A crossed roller bearing in the robot's lower arm has an inner ring in two halves, and something must hold those halves together on their journal. That is this part.

Measured from the ring's face: the ring is 150 in bore and about 175 outside, and the outer ring, which must stay free, starts just beyond. The journal is 150 across with a 70 bore. Its end lies 0.3 below the ring's face and has sixteen M8 threads, 18 deep, on a 125 circle. The arm's bore round you is 190.

The rod pulls across the axis with up to 99 kN, swinging to and fro; along the axis there is only the clamping. The bearing is sealed, and the place is dry. We build 25 a year.

The ring stands 0.3 proud of the journal, so a flat disc drawn up by the screws bears on the ring alone and squeezes its halves together, as long as it is stiff enough to stay flat. No step is needed.

I make the disc 170 across. It overlaps the ring by 10 all round, stays inside the ring's 175, and so cannot touch the outer ring. It also clears the arm's bore by 10.

The thickness is 25, for stiffness. At 30 Nm the sixteen M8 pull with about 20 kN each, 320 kN in all, 12.5 inside the ring's edge. That tilts the disc's section by 12 x 320000 x 12.5 / (2π x 206000 x 25³ x ln(85/35)) = 0.0027 rad. Its bore sinks 0.1, at 200 MPa, and it bears on the ring alone. A disc 15 thick would tilt by 0.012 rad, enough to sink its bore by 0.5: it would meet the journal after 0.3, with 330 MPa at the bore, where C45 bar of this size yields at about 300. The screws are M8 x 40, which have nearly 15 of thread in the journal. The sixteen holes are 9 across, and the middle is bored 70 like the journal.

It is turned from C45 bar, drilled and blackened. Nothing rubs on it, so it needs no hardening.

CAD program (FreeCAD, mm):

```python
"""Journal cap."""

import math

import FreeCAD as App
import Part
from FreeCAD import Vector

LEAD_IN = 0.6
CLEAR = {3: 3.4, 4: 4.5, 5: 5.5, 6: 6.6, 8: 9, 10: 11, 12: 13.5, 16: 17.5, 20: 22}


def polar(r, angle):
    return r * math.cos(math.radians(angle)), r * math.sin(math.radians(angle))


def bolt_circle(d, count):
    return [polar(d / 2, 180 / count + 360 * k / count) for k in range(count)]


JOURNAL_COLLAR = 170
JOURNAL_BORE = 70
JOURNAL_CAP_T, JOURNAL_SCREWS = 25, bolt_circle(125, 16)  # thick enough that the screws don't dish it onto the journal

cap = Part.makeCylinder(JOURNAL_COLLAR / 2, JOURNAL_CAP_T)
cap = cap.cut(Part.makeCylinder(JOURNAL_BORE / 2, JOURNAL_CAP_T + 2, Vector(0, 0, -1)))
cap = cap.makeChamfer(LEAD_IN, [e for e in cap.Edges if isinstance(e.Curve, Part.Circle)])

screws = [Part.makeCylinder(CLEAR[8] / 2, JOURNAL_CAP_T + 2, Vector(x, y, -1)) for x, y in JOURNAL_SCREWS]
cap = cap.cut(screws)

result = cap
Part.show(result)
```
